- Ties one end of a pulling chain to the top slide of a telescopic fork, and stops that slide if a chain comes off.
- Datum: middle of the tie's place on the underside of the slide's plate; x across, y along the chain, z up.
- Two rails hang from the plate, inner faces at x ±23.5. Each has a seat 5 mm deep and 24.1 mm long, reaching 14.5 mm into the rail, with M3 threads at x ±27.5, y ±6.
- Chain: pulled by an M5 screw along y at x 15.5, z −17.3.
- Stop: a 12 mm polyurethane buffer at x 0, z −12, met from the +y side.
- Brackets 15 mm wide, centred on x 0, pass underneath with their tops at z −18.2.
- Load: 150 N steady, 300 N in an overrun. With a chain off, 23 kg may run into the buffer at up to 0.79 m/s.
- 240 a year, for clean air.

The pull acts 17.3 mm below the plate, so the tie needs a stiff arm and a firm seat. I mill it in one piece from C45 and nickel plate it.

A bar 66 × 24 × 5 mm lies flush in the rails' seats. Its long edges, with 0.1 mm of play, take the chain's pull, so the four countersunk M3 screws only hold it down in them.

A lug 13 mm wide and 14 mm long goes down to z −23, with a 5.5 mm hole for the chain's screw. At its root the worst pull gives 300 × 12.3 / (13 × 14² / 6) = 9 MPa. It ends 0.2 mm from the rail.

Beside it, a dog reaches across to x −7 to meet the buffer; that blow is still to be tested. It is only 17 mm deep: that covers all but the buffer's lowest millimetre and passes 1.2 mm above the brackets.

CAD program (CadQuery, mm):

```python
"""Chain tie. Lies in the rails' seats under the plate. Its lug takes one tension screw; the dog beside it passes over the pulleys' brackets and meets the top stop."""

import cadquery as cq

PLATE_Z = 157
RAIL_X = 23.5
TIE_L = 24
TIE_W = 66
TIE_EAR = 5
TIE_H = 23
TIE_LUG_W = 13
TIE_LUG_L, TIE_DOG_H = 14, 17
LANE_X = 15.5
PULLEY_Z = 126.5
PULLEY_TREAD_D = 21
CHAIN_H = 5.4
CHAIN_R = (PULLEY_TREAD_D + CHAIN_H) / 2
STOP_W = 14
CLEAR = {3: 3.4, 5: 5.5}
CONE = {3: 6.72}
SINK = 0.3


def both(half):
    return (-half, half)


TIE_SCREWS = [(x, y) for x in both(RAIL_X + 4) for y in both(6)]
UPPER_RUN_Z = PULLEY_Z + CHAIN_R
TIE_LUG_X = RAIL_X - 0.2

# the lug and the dog beside it
lug = (
    cq.Workplane("XZ", origin=(0, -TIE_L / 2, 0))
    .polyline([
        (-STOP_W / 2, 0),
        (TIE_LUG_X, 0),
        (TIE_LUG_X, -TIE_H),
        (TIE_LUG_X - TIE_LUG_W, -TIE_H),
        (TIE_LUG_X - TIE_LUG_W, -TIE_DOG_H),
        (-STOP_W / 2, -TIE_DOG_H),
    ])
    .close()
    .extrude(-TIE_LUG_L)
)

tie = (
    cq.Workplane("XY")
    .rect(TIE_W, TIE_L)
    .extrude(-TIE_EAR)
    .union(lug)
    .pushPoints(TIE_SCREWS)
    .cskHole(CLEAR[3], CONE[3] + 2 * SINK, 90)
    .copyWorkplane(cq.Workplane("XZ", origin=(0, -TIE_L / 2, 0)))
    .pushPoints([(LANE_X, UPPER_RUN_Z - PLATE_Z)])
    .hole(CLEAR[5])
)

result = tie
```
